The output piece of a small linear servo: a screw drives it, and a control rod hooks onto it above the cover.

Datum: board top beneath the piece's middle; x along the stroke, z up (mm).
- Screw: M1.4 x 0.3, right-handed, greased, at z 2.5.
- Acetal rails: tops at z 1.25, 1.25 to 1.9 either side.
- Steel cover: inside 4.1 wide, roof underside z 4.2, inner corner radius 0.3, slot 1.5 wide.
- Stops: blocks 2 wide, up to z 1.6, faces at x ±5.45, to be met after ±4.05 of travel. End walls at ±6.55.
- Rod: 0.5 wire, three heights between z 5.5 and 9. A gear in front reaches z 6.0.
- Sensor contact to carry: 0.05 sheet, tongue 1.0 wide, holes 0.6 at x −0.1 and 0.8, upper face at z 0.95.

Jammed, the rod pulls 3.7 N at the highest hook-up and the screw pushes 4.9 N. Damp air. 50,000 a year.

The rod pulls far above the screw, so the guide and not the thread must take the tilt. Two cheeks 4.8 mm long run between rails and roof with 0.08 mm of play, enough for PA6 to swell in damp air. PA6 also avoids acetal on acetal. Their upper edges are rounded to clear the cover's bends.

The nut between them is 2.8 mm long, which meets the stops after exactly 4.05 mm. Counterbores leave 2.1 mm of tapped thread, short enough not to fight the cheeks, and they hold grease.

The arm is 1.0 mm thick in the 1.5 mm slot and 2.8 mm wide at its root, where 3.7 N at 4.75 mm gives about 14 MPa. Holes of 0.6 mm stand at z 5.7, 7.25 and 8.8; from the upper two a straight rod clears the gear.

Below, a keel 1.0 mm wide backs only the contact's tongue. Two moulded pegs pass through it and are staked into 0.8 mm heads.

The part in CadQuery (millimetres):

```python
"""Slider. Nut, cheeks and horn; the origin lies on the board under its middle. As moulded, its two pegs are still straight."""

import math

import cadquery as cq

SCREW_Z = 2.5
COVER_T = 0.15
CHANNEL_H = 4.35
ROOF_Z = CHANNEL_H - COVER_T  # its underside, which lies on the end walls
COVER_GAP = 0.1  # from the height of the rails' tops up to the upper edge of the notches in the cover's walls
NOTCH_H = 1.35
DRAFT = 0.55
RAIL_H = NOTCH_H - COVER_GAP
THREAD_D = 1.4
SLIDER_L, SLIDER_W, NUT_TOP = 2.8, 3.8, 4.05
NUT_MOUTH_D, NUT_MOUTH_L = 1.6, 0.35  # at both ends: leads the screw in and holds the grease; the thread between is short, so that it never takes the tilt
CHEEK_L, CHEEK_T, CHEEK_R, CHEEK_END_R = 4.8, 0.6, 0.3, 0.15  # the cheeks run between rails and roof and take the horn's moment
GUIDE_PLAY = 0.08  # damp air swells the cheeks by 0.04 at the most
SHOE_Z, CHEEK_TOP = RAIL_H + GUIDE_PLAY / 2, ROOF_Z - GUIDE_PLAY / 2
KEEL_W, KEEL_Z = 1, 0.95  # backs only the wiper's tongue, so that cross bar and arms spring freely
HORN_T, HORN_W, HORN_TIP_R, HORN_TOP, HORN_EDGE_R = 1, 2.8, 1, 10, 0.2
LINK_D, LINK_Z, LINK_PITCH, LINK_COUNT = 0.6, 5.7, 1.55, 3  # a straight rod in the lowest hole leads rearward; from the others it also clears the gear
STAKE_X = [-0.1, 0.8]
STAKE_D, STAKE_HEAD_D, STAKE_HEAD_H = 0.5, 0.8, 0.3
WIPER_T = 0.05
staked = True

# horn, drafted toward its tip
tip_z = HORN_TOP - HORN_TIP_R
horn_top_t = HORN_T - 2 * HORN_TOP * math.tan(math.radians(DRAFT))
drafted = (
    cq.Workplane("YZ", origin=(0, 0, NUT_TOP))
    .polyline([(-HORN_T / 2, 0), (HORN_T / 2, 0), (horn_top_t / 2, HORN_TOP), (-horn_top_t / 2, HORN_TOP)])
    .close()
    .extrude(HORN_W, both=True)
)
links = (
    cq.Workplane("XZ")
    .pushPoints([(0, LINK_Z + k * LINK_PITCH) for k in range(LINK_COUNT)])
    .circle(LINK_D / 2)
    .extrude(HORN_T, both=True)
)
horn = (
    cq.Workplane("XZ")
    .moveTo(-HORN_TIP_R, tip_z)
    .lineTo(-HORN_W / 2, NUT_TOP)
    .lineTo(HORN_W / 2, NUT_TOP)
    .lineTo(HORN_TIP_R, tip_z)
    .tangentArcPoint((-HORN_TIP_R, tip_z), relative=False)
    .close()
    .extrude(HORN_T, both=True)
    .intersect(drafted)
    .edges()
    .filter(lambda edge: edge.Center().z > LINK_Z and abs(edge.Center().y) > HORN_T / 4)
    .fillet(HORN_EDGE_R)
    .cut(links)
)

# cheeks, rounded to run under the cover's bends and led in at their ends
shoe = cq.Workplane("XY", origin=(0, 0, SHOE_Z))
ends = (
    shoe.box(CHEEK_L, 2 * SLIDER_W, CHEEK_TOP - SHOE_Z, centered=(True, True, False))
    .edges("|Y")
    .fillet(CHEEK_END_R)
)
cheeks = (
    shoe.box(2 * CHEEK_L, SLIDER_W, CHEEK_TOP - SHOE_Z, centered=(True, True, False))
    .edges("|X and >Z")
    .fillet(CHEEK_R)
    .intersect(ends)
    .cut(cq.Workplane("XY").box(2 * CHEEK_L, SLIDER_W - 2 * CHEEK_T, 2 * CHANNEL_H))
)

# nut and keel
keel = cq.Workplane("XY", origin=(0, 0, KEEL_Z)).box(
    SLIDER_L, KEEL_W, SHOE_Z - KEEL_Z, centered=(True, True, False)
)
nut = shoe.box(
    SLIDER_L, SLIDER_W - 2 * CHEEK_T, NUT_TOP - SHOE_Z, centered=(True, True, False)
).union(keel)
for end in ("<X", ">X"):
    nut = (
        nut.faces(end)
        .workplane(origin=(0, 0, SCREW_Z))
        .cboreHole(THREAD_D, NUT_MOUTH_D, NUT_MOUTH_L, SLIDER_L / 2)
    )

slider = horn.union(nut).union(cheeks)

pegs = cq.Workplane("XY", origin=(0, 0, KEEL_Z)).pushPoints([(x, 0) for x in STAKE_X]).circle(STAKE_D / 2)
if staked:
    heads = (
        cq.Workplane("XY", origin=(0, 0, KEEL_Z - WIPER_T))
        .pushPoints([(x, 0) for x in STAKE_X])
        .circle(STAKE_HEAD_D / 2)
        .extrude(-STAKE_HEAD_H)
    )
    slider = slider.union(pegs.extrude(-WIPER_T)).union(heads)
else:
    slider = slider.union(pegs.extrude(-(WIPER_T + STAKE_HEAD_H * (STAKE_HEAD_D / STAKE_D) ** 2)))

result = slider
```
